The box gathers two air streams behind a soldering machine and hands them to the building's extraction. Datum: middle of the cabinet's rear face, x across, y rearward, z from the floor.

Air arrives through:
- a channel 70 x 140, centred at x = 247, z = 1112, standing 20 mm out of the rear face
- slots between x = -170 and 50, at z = 1116

It leaves upward through a tube, 125 mm outside and 122 mm inside, centred at x = 0, y = 100.

Further:
- Fixing points on the cabinet: M6 at x = ±200, z = 1225; M5 studs at x = ±200, z = 911. A gasket, 2 mm thick when squeezed, lies between.
- Flat plates close both sides.
- Solvent-like condensate must collect at one drain fitting with a 16 mm spigot.
- Room: z = 880 to 1250, 230 mm deep.
- 25 a year.

The cabinet's rear face can serve as the fourth wall, so the box stays open at the front and takes both air streams without ducts between them. One strip of 1.5 mm steel is laser-cut and folded into flange, roof, back, floor and flange. It is powder coated against the condensate only once the side plates, the tube and the drain fitting are welded on, as welding would burn the coat.

It is 590 mm wide, which covers the channel's outer edge at x = 282 with 13 mm to spare. The flanges, 40 mm high, carry 6.6 mm holes for the four fixing points and press on the gasket. On the M5 studs these holes have 0.8 mm of play all round, which leaves room for the error of the four folds between the flanges. A bare nut, 8 mm across flats, would bear on a rim of only 0.7 mm there, so a large washer, 5.3 x 15 x 1.2 mm, goes under each of the two nuts and bears on 4.2 mm.

The floor falls 3° to the rear, 10 mm over its depth. The drain hole is 22 mm in front of the back wall, near the lowest line. Behind it 3 to 4 ml of condensate stay along the back wall, less than 1 mm deep, so the coat must bear standing in it. The roof has a 122 mm hole, equal to the tube's bore, so no edge stands in the flow. The model below has only the folded strip with its holes so far: it still lacks the side plates, the tube, the drain fitting, the washers and the coat.

CAD program (build123d, mm):

```python
"""Exhaust box. Here y counts from the cabinet's front: the rear face, the brief's datum, lies at y = 1300."""

import math
from build123d import *

X, Y, Z = Vector(1, 0, 0), Vector(0, 1, 0), Vector(0, 0, 1)
LEFT, RIGHT = SIDES = (-1, 1)
HIGH = (Align.CENTER, Align.CENTER, Align.MAX)
CLEAR = {3: 3.4, 4: 4.5, 5: 5.5, 6: 6.6, 8: 9, 12: 13}  # clearance holes
DEPTH = 1300
HEIGHT = 1250
PROFILE = 50
HALF = PROFILE / 2
TOP_Z = HEIGHT - HALF
SKIN = 1.5
STUB_D = 125
STUB_Y = 1400
BOX_HALF, BOX_DEEP, BOX_Z, BOX_SCREWS_X, BOX_LAP = 295, 200, (940, 1200), 200, 40
BOX_SEAT = 2
BOX_FALL = 3
BOWL_IN = 22
BOX_FRONT, BOX_BACK = DEPTH + BOX_SEAT, DEPTH + BOX_DEEP - SKIN
BOX_DROP = (BOX_BACK - BOX_FRONT) * math.tan(math.radians(BOX_FALL))
SOCKET_SPIGOT = 16


def at(point, up=Z, along=None):
    """A place whose z points along up and whose x points along along."""
    return Location(Plane(origin=Vector(point), x_dir=along, z_dir=up))


def drill(d, places, depth=None):
    """Holes down each place's z: depth deep, or through a sheet that lies there."""
    with Locations(*places):
        Cylinder(d / 2, depth or 16, align=HIGH if depth else Align.CENTER, mode=Mode.SUBTRACT)


def inset(points, amounts, closed=True):
    """The corners of a line whose runs are each moved to their left."""
    points = [Vector(*p) for p in points]
    runs = [(a, (b - a).normalized()) for a, b in zip(points, points[1:] + points[:closed])]
    runs = [(a + Z.cross(way) * amount, way) for (a, way), amount in zip(runs, amounts)]
    pairs = zip(runs[-1:] + runs, runs) if closed else zip(runs, runs[1:])
    corners = [a + u * ((b - a).cross(v).Z / u.cross(v).Z) for (a, u), (b, v) in pairs]
    return corners if closed else [runs[0][0], *corners, points[-1] + Z.cross(runs[-1][1]) * amounts[-1]]


def folded(points, t, plane=Plane.YZ, bend=None):
    """The section of sheet that lies left of a line, bent at one thickness inside, or at the radius given."""
    near, inner = [Vector(*p) for p in points], bend or t
    far = inset(points, [t] * (len(points) - 1), closed=False)
    face = Face(Wire.make_polygon(near + far[::-1]))
    for k in range(1, len(near) - 1):
        left = (near[k] - near[k - 1]).cross(near[k + 1] - near[k]).Z > 0
        for corner, radius in ((near[k], inner + t if left else inner), (far[k], inner if left else inner + t)):
            face = face.fillet_2d(radius, [face.vertices().sort_by_distance(corner)[0]])
    return Sketch([plane * face])


BOWL_PLACE = at(Vector(0, BOX_BACK, BOX_Z[0] - BOX_DROP), -Z.rotate(Axis.X, -BOX_FALL), X) * Pos(0, BOWL_IN, SKIN)


def box_screws():
    return [at((side * BOX_SCREWS_X, DEPTH, TOP_Z), Y, X) for side in SIDES]


def box_studs():
    return [at((side * BOX_SCREWS_X, DEPTH, BOX_Z[0] - BOX_LAP + 11), Y, X) for side in SIDES]


def box_section():
    low, high = BOX_Z
    return [(BOX_FRONT, high), (BOX_BACK, high), (BOX_BACK, low - BOX_DROP), (BOX_FRONT, low)]


with BuildPart() as box:
    extrude(folded([(BOX_FRONT, TOP_Z + 15), *box_section(), (BOX_FRONT, BOX_Z[0] - BOX_LAP)], SKIN), BOX_HALF, both=True)
    drill(STUB_D - 2 * SKIN, [Pos(0, STUB_Y, BOX_Z[1])])
    drill(SOCKET_SPIGOT + 0.2, [BOWL_PLACE])
    drill(CLEAR[6], box_screws() + box_studs())  # large washers, 15 across, go under the studs' M5 nuts

result = box.part
```
